Needed: the trim pane round the front camera of an outdoor robot, 1,000 a year.

Datum: middle of a flat-floored recess in the face, 61 x 25 mm with fully round ends; x runs along it.

- The camera's barrel, 14 mm across, comes up through a 15 mm hole in the floor at the centre and ends 2 mm above it. The lens, 8 mm across, stands 1 mm higher.
- A round light sensor of 6 mm comes up through a 7 mm hole at x = 19 and ends 1.5 mm above the floor.
- Neither may be covered, since a pane in front would cost the picture contrast.
- The recess's floor and the edges of its holes should not be seen from outside.
- Flat back for foam tape. Rain, sun and wiping with a cloth.

A flat pane with two holes needs no mould. I cut it by laser from 2 mm black acrylic, which leaves a clean edge, stands the sun and hides what lies behind it.

Two millimetres brings the pane's face, but for the thickness of its tape, level with the end of the camera's barrel, so the barrel makes no step to catch dirt, and only the lens stands out, by up to 1 mm. The outline is 60 x 24 mm with round ends, 0.5 mm inside the recess all round. The pane alone thus leaves a 0.5 mm strip of the recess's floor in sight, so the foam tape must be black and cut to the recess's full 61 x 25 mm, to cover the floor right up to the wall.

The camera's hole is 14.4 mm, 0.2 mm clear of the barrel all round. The sensor's hole is 6.4 mm. That too leaves only 0.2 mm all round, so it shows as a dot rather than a ring. The outline has 0.5 mm to spare, so the pane is placed by its two holes, and both need watching when it is laid down.

The pane covers the edge of the floor's hole by 0.3 mm, at the sensor and at the camera alike. A camera's hole of 15 mm would leave only the sensor's hole to watch, but it would be as wide as the floor's hole, whose edge would then show in the gap round the barrel.

The model, in FreeCAD:

```python
"""Camera window."""

import FreeCAD as App
import Part
from FreeCAD import Vector

CAMERA_W = 60
CAMERA_H = 24
LIGHT_SENSOR_X, LIGHT_SENSOR_D = 19, 6  # beside the camera
PANE_T = 2

r = CAMERA_H / 2
x = CAMERA_W / 2 - r
outline = Part.Wire([
    Part.LineSegment(Vector(-x, -r, 0), Vector(x, -r, 0)).toShape(),
    Part.Arc(Vector(x, -r, 0), Vector(x + r, 0, 0), Vector(x, r, 0)).toShape(),
    Part.LineSegment(Vector(x, r, 0), Vector(-x, r, 0)).toShape(),
    Part.Arc(Vector(-x, r, 0), Vector(-x - r, 0, 0), Vector(-x, -r, 0)).toShape(),
])
sheet = Part.Face(outline).extrude(Vector(0, 0, PANE_T))

# Both holes are 0.6 mm smaller than those in the floor, whose edges they hide.
sheet = sheet.cut(Part.makeCylinder(14.4 / 2, PANE_T))
sheet = sheet.cut(Part.makeCylinder((LIGHT_SENSOR_D + 0.4) / 2, PANE_T, Vector(LIGHT_SENSOR_X, 0, 0)))

result = sheet
Part.show(result)
```
